A ground roller, 360 mm across, trails behind a weeder and turns in two bearing units; this part carries one of them from the end of a cross tube, 50 mm long in the driving direction and 100 mm high. The roller's axis lies 305 mm behind the tube's centre and 52 mm below it, with a second setting 26 mm higher for deeper work, and the bearing unit bolts on with two M12 bolts, 99 mm apart on the level. If the weeder comes to rest on the roller alone, each side carries 1.1 kN; stones and wet soil are normal, and 80 are needed a year.

The load is vertical and lies in the plane of the tube's end, so a flat plate on edge carries it with little steel. It is cut by laser from 6 mm S355.

At its front edge the plate is 112 mm high, and it stands at least 6 mm past the tube's end below, in front and above, which leaves a ledge for the weld. The top edge is level, 56 mm above the tube's centre, until 6 mm behind the tube, and falls only from there. If it fell from the very front, it would lie 3 mm below the tube's top at the tube's rear face, and the last 19 mm there would have no ledge. The plate tapers to 88 mm at the rear and ends 75 mm behind the roller's axis, just past the bearing unit.

The highest stress is where the plate leaves the tube: 1.1 kN × 280 mm = 308 N m, on a section 118 mm high, gives 22 MPa. The reserve is for stones and knocks from the side.

Four 13.5 mm holes in two rows, 26 mm apart, give both settings. Nothing on the plate is handed, so one cut serves both ends.

The model, in OpenSCAD:

```openscad
// Yoke arm. X points forward and Z up; the origin is on the ground, 2085 ahead of the cross tube's centre and 232 below it, in the middle of the plate's thickness.

$fn = 96;

SIDES = [-1, 1];  // rear, front
DEPTH_STEP = 26;
CAGE_AT = [-2390, 180];
YOKE_X = -2085;
YOKE_Z = 232;
YOKE_TUBE = [50, 100, 2];
YOKE_ARM_T = 6;
FLANGE_BOLTS = 99;
CLEAR = 13.5;  // M12

function unit(v) = v / norm(v);
function xy(p) = [p[0], p[1]];

// The points of a corner p, between the corners a and b, rounded to radius r.
function corner(a, p, b, r) =
    let (
        d1 = unit(p - a),
        d2 = unit(b - p),
        centre = p + r * (d2 - d1) / cross(d1, d2),
        start = atan2(d1[1], d1[0]) - 90,
        turn = acos(d1 * d2),
        steps = ceil($fn * turn / 360)
    )
    r == 0 ? [p] : [
        for (i = [0:steps])
            let (angle = start + turn * i / steps)
            centre + r * [cos(angle), sin(angle)]
    ];

// A convex face through counterclockwise corners [u, v, radius].
module outline(points) {
    n = len(points);
    polygon([
        for (i = [0:n - 1])
            each corner(
                xy(points[(i + n - 1) % n]),
                xy(points[i]),
                xy(points[(i + 1) % n]),
                points[i][2]
            )
    ]);
}

// A flat piece, t thick, about the XZ plane.
module plate(t) {
    rotate([90, 0, 0])
        linear_extrude(height = t, center = true)
            children();
}

CAGE_BOLTS = [for (s = SIDES) [CAGE_AT[0] + s * FLANGE_BOLTS / 2, CAGE_AT[1]]];

front = YOKE_X + YOKE_TUBE[0] / 2 + 6;
x = CAGE_AT[0] - 75;
back = YOKE_X - YOKE_TUBE[0] / 2 - 6;  // the top edge is level until here, which leaves a ledge for the weld
corners = [
    [front, YOKE_Z - 56, 6],
    [front, YOKE_Z + 56, 6],
    [back, YOKE_Z + 56, 0],
    [x, CAGE_AT[1] + 42, 12],
    [x, CAGE_AT[1] - 46, 12]
];

plate(YOKE_ARM_T)
    difference() {
        outline(corners);
        for (bolt = CAGE_BOLTS, k = [0:1])
            translate(bolt + [0, k * DEPTH_STEP])
                circle(d = CLEAR);
    }
```
